The rear of a camera housing on a vehicle's mast is closed by a screwed lid, which needs something to screw and seal against. The housing is aluminium tube, 92 x 72 mm inside with 2 mm corners, cut square. The lid is 6 mm thick, sits on 0.8 mm washers in the holes of a 1.2 mm foam gasket, which reaches out to the tube's outer edge, and is held by four M4 x 12 screws with thread lock on a 77 x 56 mm rectangle about the tube's axis. A radio on its inner face must pass in with it; it reaches from 29 mm on one side of the axis to 9 on the other, and 26 up and down. A branch on the lid's antenna pulls about 150 N on a screw. IP65 is required, and 300 a year.

The tube's wall is too thin to tap on its end, so a flat ring is welded inside, flush with it. It is 5052 aluminium, which welds to the tube, and is laser cut.

Outside it measures 91.8 x 71.8 mm, which leaves 0.1 mm all round for fitting. Extruded tube can be several tenths out, so the ring's outside is cut to the measured inside of each batch of tube, less 0.2 mm. The opening is 60 x 56, so the radio passes with 1 mm to spare at the side and 2 above and below. That leaves the ring about 16 mm wide at the sides and 8 at top and bottom, with the screws in its corners.

The ring is 6 mm thick. A 12 mm screw, less lid and washer, reaches 5.2 mm into it, so the thread is used almost fully and the screw doesn't stick out behind. The ring is welded all round on the end face, where the gasket lies, so the seam is then milled flush with tube and ring. The M4 threads are cut after that, when the ring has stopped moving. They go right through into the housing, so the thread lock must also keep the water out.

CAD program (CadQuery, mm):

```python
"""Head frame."""

import cadquery as cq

WELD_GAP = 0.1
HEAD_W = 100
HEAD_H = 80
HEAD_WALL = 4
HEAD_R = 6
LID_T = 6
LID_SCREWS = (77, 56)
LID_OPENING = (60, 56)


def head_section(t, less=0, opening=False):
    plate = (
        cq.Workplane("XY")
        .rect(HEAD_W - 2 * less, HEAD_H - 2 * less)
        .extrude(t)
        .edges("|Z")
        .fillet(max(HEAD_R - less, 2))
    )
    if opening:
        plate = plate.cut(cq.Workplane("XY").rect(*LID_OPENING).extrude(t).edges("|Z").fillet(4))
    return plate


frame = (
    head_section(LID_T, HEAD_WALL + WELD_GAP, opening=True)
    .faces(">Z")
    .workplane(origin=(0, 0, LID_T))
    .rarray(*LID_SCREWS, 2, 2)
    .hole(4)
)

result = frame
```
